Four wheels carry a 112 kg patrol robot that steers by skidding. Design the part between axle and tyre. Measure from the axle's flange face, outward positive.

The flange is 72 across, with a 28 mm pilot that stands 19 out and six M6 studs on a 56 mm circle. The solid rubber tyre, 320 x 112, is stretched on and glued. It needs a seat of 170 diameter from -58 to +24, with edges of 184 to hold it sideways. A bearing housing, 62 across, reaches out to -17, and screw heads on the chassis to -68.

Each wheel carries 280 N, with 225 N sideways at the ground in a turn and 70 N m of peak torque. Kerbs can treble the first two. Mud, salt and rain. We need 400 a year.

At 400 a year a sand casting pays: a pattern is cheap, and turning this hollow shape from solid would cut most of the metal away. A356 casts well and resists weather.

The disc is 8 mm thick at the hub and slopes outward to the rim's outer edge, so the barrel is open inward and goes over the bearing housing. The barrel's inside stays as cast. Its 1.2° of draft lets the pattern out, and makes the wall 3 mm at the open end and about 4.5 at the disc, where the load enters.

The hub, the face and the tyre's seat are turned. The seat gives 43,800 mm² of glue. At 0.4 MPa and 85 mm radius that holds about 1,490 N m, far above 70. Six slots, 8 to 13 wide, lighten the disc, with six 8 mm holes between them.

The model, in build123d:

```python
"""Rim. z runs outward along the axle from the chassis wall; the axle's flange face, from which the brief measures, is at z = 86."""

import math
from build123d import *

LEAD_IN = 0.5
CLEAR = {3: 3.4, 4: 4.5, 5: 5.5, 6: 6.6, 8: 9.0}
RIM_R, BEAD_R, RIM_WALL, RIM_DRAFT = 92, 85, 3, 1.2
RIM_IN, RIM_OUT = 25, 113  # along the axle, from the chassis wall
HUB_FACE, DISC_T, DISC_FLAT_R = 86, 8, 56
SPOKES = 6
SLOT_FROM, SLOT_TO, SLOT_NARROW, SLOT_WIDE = 36, 78, 8, 13
RIM_HOLE_D, RIM_HOLE_R = 8, 51
STUD_R = 28
PILOT_D = 28


def tan(degrees):
    return math.tan(math.radians(degrees))


def ring(radius, count, start=0):
    """Points evenly spaced on a circle."""
    turns = [math.radians(start + 360 * i / count) for i in range(count)]
    return [(radius * math.cos(a), radius * math.sin(a)) for a in turns]


def outline(points):
    """A sketch through (x, y) or (x, y, corner radius)."""
    with BuildSketch() as sketch:
        Polygon(*[p[:2] for p in points], align=None)
        for x, y, radius in (p for p in points if len(p) > 2):
            fillet(sketch.vertices().sort_by_distance((x, y, 0))[0], radius)
    return sketch.sketch


def top(z):
    return Plane.XY.offset(z)


def spin(profile, mode=Mode.ADD):
    """Revolves (radius, z) points about z."""
    revolve(Plane.XZ * outline(profile), Axis.Z, mode=mode)


def cut(sketch, depth):
    """Sinks a placed sketch into the face that it lies on."""
    extrude(sketch, -depth, mode=Mode.SUBTRACT)


def drill(plane, spots, d, depth, mode=Mode.SUBTRACT):
    with Locations(*[plane.location * Pos(*spot) for spot in spots]):
        Cylinder(d / 2, depth, align=(Align.CENTER, Align.CENTER, Align.MAX), mode=mode)


def rim_inside():
    """The sloping back of the disc and the barrel, which stay as cast; the flat that seats on the axle's flange is turned."""
    inside, corner = BEAD_R - RIM_WALL, HUB_FACE + 12
    return [(DISC_FLAT_R, HUB_FACE, 20), (inside - (corner - RIM_IN) * tan(RIM_DRAFT), corner, 4), (inside, RIM_IN)]


def rim_profile():
    face, bore, c = HUB_FACE + DISC_T, PILOT_D / 2, LEAD_IN
    return [(bore + c, HUB_FACE), *rim_inside(), (RIM_R, RIM_IN, 1.5), (RIM_R, RIM_IN + RIM_WALL), (BEAD_R, RIM_IN + RIM_WALL), (BEAD_R, RIM_OUT - RIM_WALL),
            (RIM_R, RIM_OUT - RIM_WALL), (RIM_R, RIM_OUT, 1.5), (BEAD_R, RIM_OUT, 4), (DISC_FLAT_R, face, 30), (bore + c, face), (bore, face - c), (bore, HUB_FACE + c)]


def rim_slot():  # its corners are those of a 6 mm cutter
    return outline([(SLOT_FROM, -SLOT_NARROW / 2, 3.2), (SLOT_TO, -SLOT_WIDE / 2, 3.2), (SLOT_TO, SLOT_WIDE / 2, 3.2), (SLOT_FROM, SLOT_NARROW / 2, 3.2)])


with BuildPart() as part:
    spin(rim_profile())
    for i in range(SPOKES):
        cut(top(RIM_OUT) * Rot(Z=360 * i / SPOKES) * rim_slot(), RIM_OUT - HUB_FACE)
    drill(top(RIM_OUT), ring(RIM_HOLE_R, SPOKES, 30), RIM_HOLE_D, RIM_OUT - HUB_FACE)
    drill(top(RIM_OUT), ring(STUD_R, SPOKES, 30), CLEAR[6], RIM_OUT - HUB_FACE)

result = part.part
```
